Two of these hold the foot of the upright lifting ram in a pallet truck, so 400 are needed a year. The ram's eye is 20 mm wide and turns a few degrees on a 16 mm pin; the pair stands 24 mm apart. Measured from the pin's axis, the steel deck below has its top face 25 mm down and its edge 15 mm behind, and the ram's barrel begins 26 mm up. At the relief valve's setting the ram presses down with 23.9 kN, shared by the pair.

Each lug takes 12 kN, always toward the deck. A flat plate welded on edge does that, laser-cut from 12 mm S355. The pin then bears with 12,000 / (16 × 12) = 62 MPa.

The outline is a 20 mm radius round the pin, running down tangentially to a foot 39 mm long. The top stays 6 mm under the barrel. The foot starts at the deck's edge, 15 mm behind the pin, and reaches 24 mm in front of it; over 39 × 12 mm the push is only 26 MPa. Since nothing pulls upward in service, 12 mm of metal over the bore is plenty.

The two bores must share one axis, so they are reamed in line after welding. A 0.5 mm lead-in at each mouth helps the pin in.

The part in CadQuery (millimetres):

```python
"""Ram lug."""

import math
import cadquery as cq

LEAD_IN = 0.5
RAM_FOOT = (225, 335)
SMALL_PIN = 16
LUG_T = 12
DECK_Z, DECK_T = 290, 20
DECK_TOP = DECK_Z + DECK_T
EYE_R = 20


def tangent_point(u, v, side):
    """Where the line from (u, v) touches the eye; side is 1 for the right flank, -1 for the left."""
    t = math.atan2(v, u) + side * math.acos(EYE_R / math.hypot(u, v))
    return EYE_R * math.cos(t), EYE_R * math.sin(t)


drop = DECK_TOP - RAM_FOOT[1]
lug = (
    cq.Workplane("XZ")
    .moveTo(-15, drop)
    .lineTo(24, drop)
    .lineTo(*tangent_point(24, drop, 1))
    .threePointArc((0, EYE_R), tangent_point(-15, drop, -1))
    .close()
    .moveTo(0, 0)
    .circle(SMALL_PIN / 2)
    .extrude(LUG_T / 2, both=True)
)

# a lead-in at both mouths of the pin hole
lug = lug.edges("%CIRCLE").edges(cq.selectors.RadiusNthSelector(0)).chamfer(LEAD_IN)

result = lug
```
